- Half of the visible arm and hand of a waitress figure. The other half meets it on the arm's upright middle plane. Both arms of the robot use the same pair.
- Adhesive joins the two halves along their seam, and holds them to two strips behind it and to three ribs on the tube.
- Datum: where the axes of the steel tube inside cross at the elbow. The 22 mm tube rises from there and runs 405 mm forward, with a 50 mm bend.
- Two 12 mm posts rise from the forearm, 190 and 380 mm ahead, to a tray carrier whose underside is 32 mm up.
- The upper end hides in a sleeve whose hem is 191 mm up. Shoulder nuts begin 216 mm up.
- At the hem, the torso's flank is 31 mm from the tube's axis.
- The hand should seem to hold the tray, but carries nothing.
- Knocks of 100 N, spills, daily wiping.
- 400 a year; tooling must stay cheap.

With the load in the tube, the shell only has to look like an arm and survive knocks. Vacuum-formed ABS, 2.5 mm thick and painted, suits 400 a year because its tool is cheap. Splitting the arm on its upright plane makes each half at most 29 mm deep, a shallow draw, with 2° of draft at the seam. The same 29 mm keeps it 2 mm clear of the torso's flank.

The shell ends 213 mm above the elbow: 22 mm inside the sleeve, and 3 mm short of the shoulder nuts. The hand stays about 4 mm under the carrier, so it seems to hold the tray without touching it.

Three grooves, up to about 3 mm deep, mark four fingers. They are shallow enough to release from the tool.

Half-round cuts in the upper edge leave 0.2 mm round each post for adhesive, which seals the arm against spills.

CAD program (FreeCAD, mm):

```python
"""Arm shell left. The origin lies 922 mm below the elbow, where the tube's axes cross; z points up and -y forward."""

import math
import FreeCAD as App
import Part
from FreeCAD import Vector

SIDEWAYS = App.Placement(Vector(0, 0, 0), App.Rotation(Vector(1, 1, 1), 120))  # parting plane of an arm
ARM = [  # elbow, forearm and fingers
    (33, 1150, -33, 1150, 29, 2.1, 0), (35, 1070, -35, 1070, 29, 2.1, 0), (33, 1000, -33, 1005, 28, 2.1, 0), (31, 940, -37, 970, 28, 2.1, 0),
    (10, 900, -49, 955, 28, 2.1, 0), (-42, 887, -68, 949, 28, 2.1, 0), (-118, 889, -120, 948, 28, 2.1, 0), (-200, 898, -200, 946, 24, 2.1, 0),
    (-275, 904, -275, 944, 19, 2.1, 0), (-325, 899, -325, 948, 19, 2.4, 0.4), (-375, 893, -375, 950, 19, 2.8, 3), (-408, 895, -408, 949, 18, 2.8, 2.8),
    (-426, 905, -426, 941, 13, 2.5, 1), (-433, 917, -433, 929, 6, 2, 0)]
ARM_DRAFT, FINGER_GROOVES, FINGER_SPREAD = 2, (-0.48, 0, 0.48), 0.15  # grooves as shares of the half height
ARM_WALL = 2.5
SEAM = 0.18  # between two halves
BOND = 0.2  # bond line and slip gap behind the skin
REACH = 700  # beyond any skin
ARM_TOP = 1135
FOREARM_Z = 922
POST_Y = (-190, -380)
POST_D = 12
TRAY_RIM_Z = 980
TRAY_DEEP = 21
PAD_THICK = 3
CARRIER_T = 2
CARRIER_Z = TRAY_RIM_Z - TRAY_DEEP - PAD_THICK - CARRIER_T


def faired(rows, count=600):
    """So many rows at even steps, on the natural cubic spline through the given ones."""
    # the half width counts twice, once for each side of the parting plane
    places = [row[:5] + row[4:5] for row in rows]
    steps = [math.dist(a, b) for a, b in zip(places, places[1:])]
    knots, columns = [0], []
    for step in steps:
        knots.append(knots[-1] + step)
    for values in zip(*rows):
        bends = [0.0] * len(rows)
        for _ in range(30):
            for k, (g, h) in enumerate(zip(steps, steps[1:]), 1):
                turn = (values[k + 1] - values[k]) / h - (values[k] - values[k - 1]) / g
                bends[k] = (6 * turn - g * bends[k - 1] - h * bends[k + 1]) / (2 * (g + h))
        column = []
        for i in range(count):
            s = knots[-1] * i / (count - 1)
            k = min(sum(knot <= s for knot in knots), len(steps)) - 1
            t = (s - knots[k]) / steps[k]
            column.append((1 - t) * values[k] + t * values[k + 1] - steps[k] ** 2 * t * (1 - t) * ((2 - t) * bends[k] + (1 + t) * bends[k + 1]) / 6)
        columns.append(column)
    return list(zip(*columns))


def fingers(across):
    return -sum(math.exp(-((across - groove) / FINGER_SPREAD) ** 2) for groove in FINGER_GROOVES)


def arch(row, count=43):
    """Points of one section on one side of the parting plane, from seam to seam."""
    u0, v0, u1, v1, high, fullness, swell = row
    a, b = Vector(u0, v0, 0), Vector(u1, v1, 0)
    lean, points = math.tan(math.radians(ARM_DRAFT)) * high / ((b - a).Length / 2), []
    for k in range(count):
        cos, sin = math.cos(k * math.pi / (count - 1)), math.sin(k * math.pi / (count - 1))
        radius = (abs(cos) ** fullness + abs(sin) ** fullness) ** (-1 / fullness)
        rise = radius * sin
        across = -radius * cos * (1 - lean * rise * (1 - rise) ** 2)
        points.append((a + b) * 0.5 + (b - a) * (across / 2) + Vector(0, 0, rise * (high + swell * fingers(across))))
    return points


def slope(line, k):
    if 0 < k < len(line) - 1:
        return line[k + 1] - line[k - 1]
    return line[1] * 4 - line[0] * 3 - line[2] if k == 0 else line[-1] * 3 - line[-2] * 4 + line[-3]


def inset_arches(rows, inset):
    """The sections, moved inward along the surface's normal. The two end sections stay flat."""
    grid, out = [arch(row) for row in rows], []
    for i, line in enumerate(grid):
        square, points = Vector(0, 0, 1).cross(line[-1] - line[0]).normalize(), []
        domed = abs(slope([g[len(line) // 2] for g in grid], i).normalize().dot(square)) < 0.5
        for k, p in enumerate(line):
            along = slope([g[k] for g in grid], i)
            q = p - slope(line, k).cross(along).normalize() * inset
            if i in (0, len(grid) - 1):
                off = (q - p).dot(square)
                q = q - (square * (off + inset * (1 if i else -1)) if domed else along * (off / along.dot(square)))
            points.append(q)
        out.append(points)
    return out


def sculpted(rows, inset, past, count=64):
    """A solid lofted through rows: the half on one side with a drafted skirt that runs past the parting plane."""
    rows = [rows[round(k * (len(rows) - 1) / (count - 1))] for k in range(count)]
    wires = []
    for points in inset_arches(rows, inset):
        a, b = (Vector(p.x, p.y, -0.3) for p in (points[0], points[-1]))
        out, down = (b - a).normalize() * (past * 0.07), Vector(0, 0, -past)
        skin = Part.BSplineCurve()
        skin.interpolate(Points=[a, *points[1:-1], b], Parameters=[float(k) for k in range(len(points))])
        rim = Part.makePolygon([b, b + out + down, a - out + down, a])
        wires.append(Part.Wire([skin.toShape(), *rim.Edges]))
    solid = Part.makeLoft(wires, True, False, False, 8)
    solid.Placement = SIDEWAYS
    return solid


def runs_past(inset):
    return 2 + 2.5 * max(inset, 0)


def arm_body(inset=0):
    return sculpted(faired(ARM), inset, runs_past(inset))


def post_holes():
    """The adhesive round each post seals the arm."""
    holes = []
    for y in POST_Y:
        hole = Part.makeCylinder(POST_D / 2 + BOND, CARRIER_Z - FOREARM_Z, Vector(0, y, FOREARM_Z))
        hole.rotate(Vector(0, y, 0), Vector(0, 0, 1), 180)  # seam line clear of the shell
        holes.append(hole)
    return holes


# One skin over its forming tool, trimmed to a box
keep = Part.makeBox(REACH - SEAM / 2, 2 * REACH, ARM_TOP, Vector(SEAM / 2, -REACH, 0))
part = arm_body().common(keep).cut(arm_body(ARM_WALL))
for hole in post_holes():
    part = part.cut(hole)

result = part
Part.show(result)
```
